- Closes a toy's greased gearbox and steadies its gear pins. 100,000 a year.
- Datum: crankshaft axis on the case rim; (x forward, z up) in mm, heights outward from the rim.
- Crankshaft bush: 6.8 diameter, 68 rpm.
- Pins, 2 diameter, fixed in the case, ending at +1.6, with wheel faces at: (-2, 11.3) -7.4; (-7.2, 20.4) -4.4; (-12.2, 29.1) -2.7; (-11.3, -11.3) -0.7; (-23.2, -24.8) -3.5.
- Motor: axis in the rim plane, rising 30° forwards; front at (-22.6, 23.1); 28 long with terminals, 20.1 wide, 15.1 over flats. In front of it: boss, 6.1 diameter; pinion, 5.1 diameter, ending at 7; shaft, 2 diameter, ending at 9.4.
- Case: 2.54 dowel holes at (-36.7, -7.3), (-15.7, 7.7); posts for 2.2 screws at (-29.7, -2.3), (-6.7, -30.3), (-20.7, 40.7). It may shrink differently. Its rim's outside is a belt round circles of radius 12 at the datum, 11 at (-2, 11.3), 10.6 at (-12.2, 29.1), 3 at (-20.7, 40.7), 3.4 at (-51.9, 17), 14.9 at (-23.2, -24.8) and 3 at (-6.7, -30.3).
- Torso posts for the same screws, 4.4 diameter, ending at +1.6: (-6.7, 43.7), (2.5, -25.8).
- Pusher: 3 wide, face at -6.3, sliding along z at x = -23.2, in a case channel open towards the lid, 3.2 wide inside at its floor and 3.4 at the rim, 6.2 outside at the rim, ending at z = -46.25.
- Eccentric on the crankshaft: collar 14 diameter from +1.75; disc from +2.8, sweeping a radius of 13.
- A link's eye on that eccentric slides over the two nearest pins at +3.0, sweeping a radius of 15.8.

One ABS injection moulding can be plate, bearing, motor cover and mount at once. The plate is 1.6 mm thick, with a 6.92 mm bearing for the bush.

The pins are fixed in the case, so any difference in shrinkage would bind them in round holes. Their seats are slots, 2.05 × 2.45 mm, that point at the dowel at (-15.7, 7.7). The bosses over them end at +2.6, 0.2 mm clear of the eccentric and 0.4 mm clear of the link. They are cones rising at 30°, so its eye slides over instead of catching.

A 2 mm pad reaches down to each wheel's face and leaves 0.2 mm of end play. A tongue 2.9 mm wide closes the pusher's channel, 0.1 mm short of the pusher. A hood covers the half of the motor that stands out of the case.

Two ears carry 4.6 mm cups that find the torso's posts before the screws go in. They widen towards the plate and have a rib, because they carry the whole gearbox.

The model, in FreeCAD:

```python
"""Gearbox lid, in the toy's coordinates: the crankshaft axis is at x = 21.68, z = 134.25, the case rim at y = 3, and +y points outward."""

import math
import FreeCAD as App
import Part
from FreeCAD import Vector


def spot(at, reach, angle):
    """The point of the side view (x, z) that lies so far from another, at that angle above +x."""
    return at[0] + reach * math.cos(math.radians(angle)), at[1] + reach * math.sin(math.radians(angle))


def frame(at, angle=0.0, y=0.0):
    """A place at a point of the side view, whose x rises at that angle."""
    return App.Placement(Vector(at[0], y, at[1]), App.Rotation(Vector(0, 1, 0), -angle))


def within(place, x, z):
    """A point (x, z) of that place, in the side view."""
    point = place.multVec(Vector(x, 0, z))
    return point.x, point.z


DRAFT = 0.6
RIB = 1.1
LEAD_IN = 0.4
COVE = 0.5
SMALL_CLEAR, SMALL_POST = 2.5, 4.4
PIN_D = 2
PIN_HOLE = 2.05
HIP = (-3, 120)
MODULE = 0.5
PINION_TEETH = 10
SECOND_TEETH = 30
THIRD_TEETH = 32
OUTPUT_TEETH = 36
EGG_TEETH, IDLER_TEETH, IDLER_PINION_TEETH, CAM_TEETH = 16, 48, 24, 48  # the cam turns once in six turns of the crankshaft
CRANK_ANGLE = 30
CRANK_REACH = 28.5
THIRD_ANGLE, TRAIN_ANGLE, MOTOR_ANGLE, IDLER_ANGLE, CAM_ANGLE = 100, 120, 30, 225, 228.6
CRANK = spot(HIP, CRANK_REACH, CRANK_ANGLE)
THIRD = spot(CRANK, MODULE * (PINION_TEETH + OUTPUT_TEETH) / 2, THIRD_ANGLE)
SECOND = spot(THIRD, MODULE * (PINION_TEETH + THIRD_TEETH) / 2, TRAIN_ANGLE)
CROWN = spot(SECOND, MODULE * (PINION_TEETH + SECOND_TEETH) / 2, TRAIN_ANGLE)
IDLER = spot(CRANK, MODULE * (EGG_TEETH + IDLER_TEETH) / 2, IDLER_ANGLE)
CAM = spot(IDLER, MODULE * (IDLER_PINION_TEETH + CAM_TEETH) / 2, CAM_ANGLE)
GEAR_AXES = [CROWN, SECOND, THIRD, IDLER, CAM]
MOTOR_D = 20.1
MOTOR_FLATS = 15.1
MOTOR_LONG = 25
MOTOR_TABS = 3
MOTOR_BOSS = 6.1
MOTOR_SHAFT = 9.4
MOTOR_BACK = 12
MOTOR_PINION = (3, 7)
MOTOR = frame(spot(CROWN, -MOTOR_BACK, MOTOR_ANGLE), MOTOR_ANGLE)
CASE_Y = 3
CASE_WALL = 1.6
PIN_BOSS = (4.6, -17, 5.6)
CASE_COVE = COVE * CASE_WALL
PIN_SLOT = 0.4
BOSS_RAMP = 30  # the lid's pin bosses are cones, so that the eye of the neck link slides over them
CASE_SCREWS = [(-8, 132), (15, 104), (1, 175)]
CASE_EARS, CASE_DOWELS, DOWEL_D, DOWEL_LONG = [(15, 178), (24.2, 108.5)], [(-15, 127), (6, 142)], 2.4, 4
EAR_D, EAR_ROOT, EAR_ANGLES = 7, (9, 8), (240, 160)
CASE = [(*CASE_SCREWS[1], 1.2), (*CRANK, 10.2), (*THIRD, 9.2), (*CROWN, 8.8), (*CASE_SCREWS[2], 1.2), (*within(MOTOR, -28.4, 9.4), 1.6), (*CAM, 13.1)]
GATE_ROOM, END_PLAY, PAD_D, PAD_AT = 0.7, 0.2, 2, (4.2, -30)  # the gate's vestige on a hub stays clear of the lid, whose pads keep each wheel down by its face
HUB_ENDS = (-12.15, CASE_Y - GATE_ROOM)
GEAR_PIN = (-15.4, 20)
SHAFT_PLAY = 0.12
CROWN_Y = (-0.9, 0.3)
SECOND_Y = (-3.9, -1.4)
THIRD_Y = (-6.9, -4.4)
IDLER_Y = (0, HUB_ENDS[1])
CAM_WHEEL_Y = (-2.9, -0.5)
PUSHER_W = 3
PUSHER_Y = (-6.3, -3.3)
NOSE_Z = 88
BUSH_D = 6.8


def belt(circles, y, grow=0.0):
    """The outline that a belt takes round circles (x, z, radius), anticlockwise; a negative radius is an inside corner."""
    circles = [(x, z, r + grow) for x, z, r in circles]
    pairs = list(zip(circles, circles[1:] + circles[:1]))
    ways = [math.atan2(b[1] - a[1], b[0] - a[0]) + math.asin((a[2] - b[2]) / math.dist(a[:2], b[:2])) for a, b in pairs]
    on = lambda c, way: Vector(c[0] + c[2] * math.sin(way), y, c[1] - c[2] * math.cos(way))
    edges = []
    for (a, b), way, onward in zip(pairs, ways, ways[1:] + ways[:1]):
        turn = (onward - way) % math.tau - math.tau * (b[2] < 0)
        edges += [Part.makeLine(on(a, way), on(b, way)), Part.Arc(on(b, way), on(b, way + turn / 2), on(b, onward)).toShape()]
    return Part.Wire(edges)


def block(circles, y0, y1, draft=DRAFT, grow=0.0):
    """That outline, grown by an offset, from y0 to y1; it widens toward y1 by the draft."""
    if not draft:
        return Part.Face(belt(circles, y0, grow)).extrude(Vector(0, y1 - y0, 0))
    return Part.makeLoft([belt(circles, y0, grow), belt(circles, y1, grow + abs(y1 - y0) * math.tan(math.radians(draft)))], True, True)


def edges_at(body, y):
    """The edges of a body that lie at that y."""
    return [edge for edge in body.Edges if all(abs(v.Y - y) < 1e-4 for v in edge.Vertexes) and abs(edge.CenterOfMass.y - y) < 1e-4]


def rounded(body, r, y):
    """A body whose edges at that y are rounded."""
    return body.makeFillet(r, edges_at(body, y))


def rooted(body, r, y):
    """A rib, boss or hood with a fillet round its root. It stands at that y and rises toward +y."""
    slab = Part.makeBox(600, 1, 600, Vector(-300, y - 1, -300))
    whole = body.fuse(slab)
    root = [edge for edge in edges_at(whole, y) if edge.Length < 599]
    return whole.makeFillet(r, root).cut(slab).Solids[0]


def oblong(x0, x1, z0, z1, r=0.3):
    return [(x0 + r, z0 + r, r), (x1 - r, z0 + r, r), (x1 - r, z1 - r, r), (x0 + r, z1 - r, r)]


def rib(a, b, y0, y1, thick=RIB, draft=DRAFT):
    return block([(*a, thick / 2), (*b, thick / 2)], y0, y1, draft)


def post(at, d, y0, y1, draft=DRAFT):
    """A round post that is d across at y0."""
    high = abs(y1 - y0)
    if draft:
        body = Part.makeCone(d / 2, d / 2 + high * math.tan(math.radians(draft)), high)
    else:
        body = Part.makeCylinder(d / 2, high)
    # the seam points toward the motor, whose shaft boss buries it on the crown wheel's pin boss
    seam, up = Vector(-0.8, 0, -0.6), Vector(0, math.copysign(1, y1 - y0), 0)
    body.Placement = App.Placement(Vector(at[0], y0, at[1]), App.Rotation(seam, up.cross(seam), up, "ZXY"))
    return body


def hole(at, d, y0, y1):
    return post(at, d, y0, y1, 0)


def rod(d, x0, x1, y=0.0):
    """A cylinder along x, with its axis at z = 0 and that y; its seam is on the -y side."""
    body = Part.makeCylinder(d / 2, x1 - x0)
    body.Placement = App.Placement(Vector(x0, y, 0), App.Rotation(Vector(0, -1, 0), Vector(0, 0, -1), Vector(1, 0, 0), "ZXY"))
    return body


def turned(at, profile):
    """A solid of revolution about y through the points (radius, length), at a point of the side view."""
    points = [Vector(0, s, r) for r, s in profile]
    body = Part.Face(Part.makePolygon(points + points[:1])).revolve(Vector(0, 0, 0), Vector(0, 1, 0), 360)
    return body.translated(Vector(at[0], 0, at[1]))


def socket(at, d, mouth, floor, lead=LEAD_IN):
    """A straight hole with a lead-in at its mouth."""
    inward = math.copysign(1, floor - mouth)
    return turned(at, [(0, mouth - inward * 0.2), (d / 2 + lead + 0.2, mouth - inward * 0.2), (d / 2, mouth + inward * lead), (d / 2, floor), (0, floor)])


def peg(at, d, y0, y1, lead=LEAD_IN):
    """A straight pin from y0 up to y1, with a lead-in at both ends."""
    return turned(at, [(0, y0), (d / 2 - lead, y0), (d / 2, y0 + 1.5 * lead), (d / 2, y1 - 1.5 * lead), (d / 2 - lead, y1), (0, y1)])


def at_motor(body):
    """A body drawn in the motor's frame, in its place."""
    return body.transformed(MOTOR.toMatrix())


def along_motor(d, x0, x1):
    return at_motor(rod(d, x0, x1, CASE_Y))


def nose(reach, z0, z1):
    return oblong(CAM[0] - reach, CAM[0] + reach, z0, z1, 0.2)


def pin_seat(at):
    """A pin's seat in the lid. The slot points at the middle dowel, about which case and lid shrink."""
    x, z = CASE_DOWELS[1]
    ends = [spot(at, way * PIN_SLOT / 2, math.degrees(math.atan2(z - at[1], x - at[0]))) for way in (-1, 1)]
    return [rib(*ends, CASE_Y, sum(GEAR_PIN) + 0.1, PIN_HOLE, 0), rib(*ends, CASE_Y + 0.3, CASE_Y - 0.2, PIN_HOLE, 45)]


top, crest = CASE_Y + CASE_WALL, CASE_Y + MOTOR_FLATS / 2 + CASE_WALL
lid = block(CASE, CASE_Y, top, 0, CASE_WALL + 0.2)
for at, angle in zip(CASE_EARS, EAR_ANGLES):  # the ears flare to their roots, and are ribbed
    lid = lid.fuse([block([(*at, EAR_D / 2), (*spot(at, EAR_ROOT[0], angle), EAR_ROOT[1])], CASE_Y, top, 0), rib(spot(at, EAR_D / 2 - 0.3, angle), spot(at, EAR_ROOT[0], angle), top + 1.2, top)])
lid = lid.fuse(block(nose(PUSHER_W / 2 + 1.6, NOSE_Z, CAM[1] - 13), CASE_Y, top, 0))
lid = lid.fuse(block(nose(PUSHER_W / 2 - 0.05, NOSE_Z + 0.2, CAM[1] - 13), PUSHER_Y[1] + 0.1, CASE_Y))  # closes the pusher's channel
lid = lid.fuse([post(at, PIN_BOSS[0], PIN_BOSS[2], top, 90 - BOSS_RAMP) for at in GEAR_AXES] + [peg(at, DOWEL_D, CASE_Y - DOWEL_LONG, top - 0.2, 0.6) for at in CASE_DOWELS])
lid = lid.fuse([post(spot(at, *PAD_AT), PAD_D, wheel[1] + END_PLAY, CASE_Y) for at, wheel in zip(GEAR_AXES, (CROWN_Y, SECOND_Y, THIRD_Y, IDLER_Y, CAM_WHEEL_Y))])
lid = lid.fuse([hole(at, EAR_D, top, top + 1.6).cut(socket(at, SMALL_POST + 0.2, top + 1.6, top)) for at in CASE_EARS])  # the cups that find the torso's posts
hood = block(oblong(-MOTOR_LONG - MOTOR_TABS - CASE_WALL - 0.2, CASE_WALL, -MOTOR_D / 2 - CASE_WALL, MOTOR_D / 2 + CASE_WALL, CASE_COVE + CASE_WALL + 0.1), crest, top)
lid = lid.fuse(at_motor(rooted(rounded(hood, CASE_COVE + CASE_WALL, crest), CASE_COVE, top)))
lid = lid.fuse(at_motor(block(oblong(0, MOTOR_SHAFT + 1.6, -MOTOR_BOSS / 2 - 1.3, MOTOR_BOSS / 2 + 1.3, 1.5), CASE_Y + MOTOR_BOSS / 2 + 1.3, top)))
ceiling = crest - CASE_WALL + 0.05
room = block(oblong(-MOTOR_LONG - MOTOR_TABS - 0.2, 0.05, -MOTOR_D / 2 - 0.05, MOTOR_D / 2 + 0.05, CASE_COVE + 0.1), ceiling, CASE_Y - 1)
lid = lid.cut(at_motor(rounded(room, CASE_COVE, ceiling)))
lid = lid.cut([along_motor(MOTOR_BOSS + 0.1, -1, MOTOR_PINION[1] + 0.8), along_motor(PIN_D + 0.8, 0, MOTOR_SHAFT + 0.4)])
lid = lid.cut([cut for at in GEAR_AXES for cut in pin_seat(at)])
lid = lid.cut([hole(at, SMALL_CLEAR, CASE_Y - 1, top + 1) for at in CASE_SCREWS + CASE_EARS] + [socket(CRANK, BUSH_D + SHAFT_PLAY, CASE_Y, top + 1, 0.3)])

result = lid.removeSplitter()
Part.show(result)
```
